When a cleaning robot rolls into its dock, sprung brushes slide onto two bare contacts on its back and charge it at 5 A. They arrive along x, from either side, many times a year, outdoors. Each contact lies on a flat plastic base about 41 mm wide in x; the recesses of the base's own screws leave 74 mm free in y. From the contact's centre, two M4 screws come up through the base at y = ±26 to hold it, and a third at y = -12 clamps a ring terminal straight against its underside. The robot has one contact for each pole, so 6,000 are needed a year.

The brushes need a ramp on both sides, and the section is the same all along y. So the part is sawn from bevelled brass strip, 66 mm long, and needs no milling.

The section is 38 mm wide at the foot and 23 mm on top, 9 mm high, with 45 degree flanks above a 1.5 mm upright edge. Brushes from either side climb the flanks without catching.

C360 brass conducts well and cuts clean threads. The three M4 holes are blind from below, 5.2 mm of thread, so the running face stays whole and no water gets in from above. Nickel plating keeps the face from tarnishing.

CAD program (FreeCAD, mm):

```python
"""Contact bar. Its flanks are ramps, up which the dock's brushes slide."""

import FreeCAD as App
import Part
from FreeCAD import Vector

PITCH = {3: 0.5, 4: 0.7, 5: 0.8, 6: 1, 8: 1.25, 10: 1.5}
BAR_FOOT, BAR_TOP, BAR_H, BAR_LAND, BAR_L, BAR_SCREW_Y = 38, 23, 9, 1.5, 66, 26
TERMINAL_Y = -12


def tapped(d, deep):
    """A blind metric hole from the origin up: its thread, and the drill's run-on."""
    thread = Part.makeCylinder(d / 2, deep)
    run_on = Part.makeCylinder((d - PITCH[d]) / 2, 2 * PITCH[d], Vector(0, 0, deep))
    return thread.fuse(run_on)


BAR_SCREWS, TERMINAL_SCREW = [(0, BAR_SCREW_Y), (0, -BAR_SCREW_Y)], (0, TERMINAL_Y)  # the first two only hold the bar; the third clamps nothing but metal
BAR_SECTION = [(-BAR_FOOT / 2, 0), (BAR_FOOT / 2, 0), (BAR_FOOT / 2, BAR_LAND), (BAR_TOP / 2, BAR_H), (-BAR_TOP / 2, BAR_H), (-BAR_FOOT / 2, BAR_LAND)]
BAR_THREAD = 5.2

outline = [Vector(x, -BAR_L / 2, z) for x, z in BAR_SECTION]
section = Part.Face(Part.makePolygon(outline + outline[:1]))
bar = section.extrude(Vector(0, BAR_L, 0))
for x, y in [*BAR_SCREWS, TERMINAL_SCREW]:
    bar = bar.cut(tapped(4, BAR_THREAD).translated(Vector(x, y, 0)))

result = bar
Part.show(result)
```
